This part carries a steered hub-motor wheel and turns about an upright kingpin. Datum: the kingpin's axis at wheel-centre height; x outboard, y toward the robot's middle.

- Axle boss: 50 mm diameter, 84 mm tall, centred. A bearing spacer below it ends 46 mm under the centre.
- Kingpin: 17 mm, with its head below. Above, a 25 mm sleeve, turned to 24.96 mm, stands on the upper bearing and must slide freely through your part, so that the nut sets the bearings. The sleeve ends at 56 mm.
- Motor: flange face at x = 44, 20 mm pilot, four M8 screws at y ±30, height ±15, put in from the boss's side.
- Tie rod: M10 bolt at x = −55, y = 100; its ball's lower face is at height 54.

Loads: 2.9 kN upward at x = 98, 2,500 N along the tie rod at full lock, 60 Nm of wheel torque. It steers up to 31° in rain and grit. 120 a year.

The kingpin wants support above and below the boss, the motor wants a flat face beside it, and the tie rod wants an arm. One strip of 8 mm S500MC, laser-cut and folded into a U, gives all three without a weld. The folds have a 16 mm inside radius, twice the thickness, which is the tightest for this steel.

The legs stand 92 mm apart: the lower one bears on the spacer, and the upper one clears the boss by 4 mm. The lower hole is 17 mm for the pin; the upper is 25 mm, so the sleeve slides and the nut doesn't squeeze the fork. Only the upper leg runs on as the steering arm, and its top face, at 54 mm, carries the ball. The holes are finished in a jig.

The wheel's 2.9 kN at 98 mm makes a couple of 2.9 kN between the legs. At a row of motor screws, 35 mm from a leg, the web sees 101 Nm on 704 mm³, or 143 MPa.

The tie rod loads the web harder. Its 2,500 N acts up to 114 mm from the kingpin, and the 285 Nm reach the motor only by twisting the web. On the 66 mm left between the screw holes that is 3 × 285,000 / (66 × 8²) = 202 MPa of shear, equivalent to 350 MPa in tension; with the wheel's 143 MPa it makes 379 MPa. S355 yields at 355 MPa and would be 24 MPa too weak, so the strip is S500MC; its 500 MPa leaves a factor of 1.3.

The part in CadQuery (millimetres):

```python
"""Left knuckle."""

import cadquery as cq

KINGPIN_D = 17
SPACER_D = 25
KNUCKLE_T, KNUCKLE_GAP, KNUCKLE_WEB, HUB_FLANGE_R, HUB_PILOT_D = 8, 92, 44, 42, 20
HUB_SCREWS = [(y, z) for y in (-30, 30) for z in (-15, 15)]  # a key passes the kingpin's boss
STEER_ARM = 100
STEER_INSET = 55
TIE_BOLT_HOLE = 10.2

LEG_Z = KNUCKLE_GAP / 2


def make_left_knuckle():
    z, x, y, half = LEG_Z + KNUCKLE_T, -STEER_INSET, STEER_ARM, HUB_FLANGE_R
    length, width = KNUCKLE_WEB - (x - 30), 130 + half

    # S500MC, which folds no tighter than twice its thickness
    outside = (
        cq.Workplane("XY")
        .box(length, width, 2 * z, centered=(False, False, True))
        .translate((x - 30, -half, 0))
        .edges("|Y and >X")
        .fillet(16 + KNUCKLE_T)
    )
    inside = (
        cq.Workplane("XY")
        .box(length - KNUCKLE_T, width, 2 * LEG_Z, centered=(False, False, True))
        .translate((x - 30, -half, 0))
        .edges("|Y and >X")
        .fillet(16)
    )

    plan = (
        cq.Workplane("XY", origin=(0, 0, -60))
        .polyline([(50, -half), (50, half), (4, half), (x + 7, y + 23), (x - 23, y + 7), (-25, 6), (-25, -half)])
        .close()
        .extrude(120)
        .edges(cq.selectors.NearestToPointSelector((4, half, 0)))
        .fillet(5)
        .edges(cq.selectors.BoxSelector((x - 24, y + 6, -1), (x + 8, y + 24, 1)))
        .fillet(14)
        .edges(cq.selectors.NearestToPointSelector((-25, -half, 0)))
        .fillet(22)
    )
    lower_cut = (
        cq.Workplane("XY", origin=(0, 0, -60))
        .polyline([(50, half), (50, 130), (x - 30, 130), (x - 30, 0), (-25, 0), (-25, half)])
        .close()
        .extrude(60)
        .edges(cq.selectors.NearestToPointSelector((-25, half, -30)))
        .fillet(15)
    )

    return (
        outside.cut(inside)
        .intersect(plan)
        .cut(lower_cut)
        .copyWorkplane(cq.Workplane("XY"))
        .circle(KINGPIN_D / 2)
        .cutBlind(-60)
        .copyWorkplane(cq.Workplane("XY"))
        .circle(SPACER_D / 2)
        .cutBlind(60)
        .copyWorkplane(cq.Workplane("YZ"))
        .circle(HUB_PILOT_D / 2)
        .cutThruAll()
        .copyWorkplane(cq.Workplane("XY"))
        .pushPoints([(x, y)])
        .circle(TIE_BOLT_HOLE / 2)
        .cutThruAll()
        .copyWorkplane(cq.Workplane("YZ"))
        .pushPoints(HUB_SCREWS)
        .circle(9 / 2)
        .cutThruAll()
    )


result = make_left_knuckle()
```
